- Ties the front and rear sides of a furnace's stand together, so that the legs can't splay or rack.
- It is used in three places. Two are between the legs at the stand's ends, with their axis 76 mm above the floor. One is between the top rails at mid-length, with its axis at 285 mm.
- Legs and top rails are 40 mm square tube of 304 stainless. Their inner faces are 428 mm apart.
- The furnace's frame lies on the top rails, so nothing may rise above 305 mm.
- Worst case: the 600 kg furnace is dragged sideways. At a friction of 0.5, each of the four feet takes 600 × 9.81 / 4 × 0.5 = 740 N at the floor.
- Nothing else is attached to it.
- Indoors, on a laboratory floor that is washed.
- 60 a year.

The rail has to hold two stainless sides 428 mm apart and resist racking. I make it from 304 square tube, 40 × 40 × 2 mm, sawn square to 428 mm and welded in. The same alloy as the legs welds readily to them and needs no paint on a washed floor.

For a safe upper limit, let one end of a low rail take the whole moment between the floor and the top rail's axis: 740 N × 285 mm = 211 N·m. The tube's section modulus is about 3,500 mm³, so the stress is about 60 MPa, well below the yield of 304. A 2 mm wall is therefore enough.

The 40 mm height brings the middle rail flush with the top rails. The welds across the top of its ends would stand above 305 mm, so they are ground flush, and the frame still lies flat. Nothing is attached to the rail, so it has no holes, and one length serves all three places.

CAD program (build123d, mm):

```python
"""Stand tie rail."""

from functools import cache
from build123d import *

RIGHT = (1, 0, 0)
BACK = (0, 1, 0)
SIDES = (-1, 1)
DEPTH = 508
BAR = 40
BAR_R = 4
STAND_WALL = 2
CROSS_L = DEPTH - 2 * BAR
CRUSH_HOLE = 17.5
WELD_CHAMFER = 1


def facing(point, way, x_way=None):
    """A place whose z axis points the given way."""
    return Location(Plane(origin=point, x_dir=x_way or (BACK if way[0] else RIGHT), z_dir=way))


CUT = Mode.SUBTRACT
ON_BASE = (Align.CENTER, Align.CENTER, Align.MIN)


def outline_of(points, plane):
    """A sketch through points (u, v), or (u, v, radius) where the corner is round."""
    with BuildSketch(plane) as outline:
        Polygon(*[point[:2] for point in points], align=None)
        for u, v, radius in (point for point in points if len(point) == 3):
            fillet(outline.vertices().sort_by_distance((u, v, 0))[0], radius)
    return outline.sketch


def prism(points, start, end, plane=Plane.XY, mode=Mode.ADD):
    extrude(outline_of(points, plane.offset(start)), end - start, dir=plane.z_dir, mode=mode)


def drill(places, screws, d, depth=12):
    """Holes under the screws, in the piece that stands at these places. Tapped holes have the thread's diameter."""
    with Locations(*[at.inverse() * screw * Pos(0, 0, -depth) for at in places for screw in screws]):
        Cylinder(d / 2, depth, align=ON_BASE, mode=CUT)


def square_tube(length, wall, places=(), screws=(), bolts=(), mitres=()):
    """Square tube along x, tapped M5 under the screws, drilled through for the bolts' sleeves at x, and mitred at these ends."""
    with BuildPart() as tube:
        with BuildSketch(Plane.YZ):
            RectangleRounded(BAR, BAR, BAR_R)
            RectangleRounded(BAR - 2 * wall, BAR - 2 * wall, BAR_R - wall, mode=CUT)
        extrude(amount=length / 2, both=True)
        if screws:
            drill(places, screws, 5, 20)
        if bolts:
            with Locations(*[facing((x, 0, side * BAR / 2), (0, 0, side)) for x in bolts for side in SIDES]):
                CounterSinkHole(CRUSH_HOLE / 2, CRUSH_HOLE / 2 + WELD_CHAMFER, 2 * wall, 90)
        for end in mitres:
            prism([(end * length / 2, BAR / 2), (end * length / 2, -BAR / 2), (end * (length / 2 - BAR), -BAR / 2)], -BAR, BAR, Plane.XZ, CUT)
    return tube.part


@cache
def make_stand_tie_rail():
    return square_tube(CROSS_L, STAND_WALL)


result = make_stand_tie_rail()
```
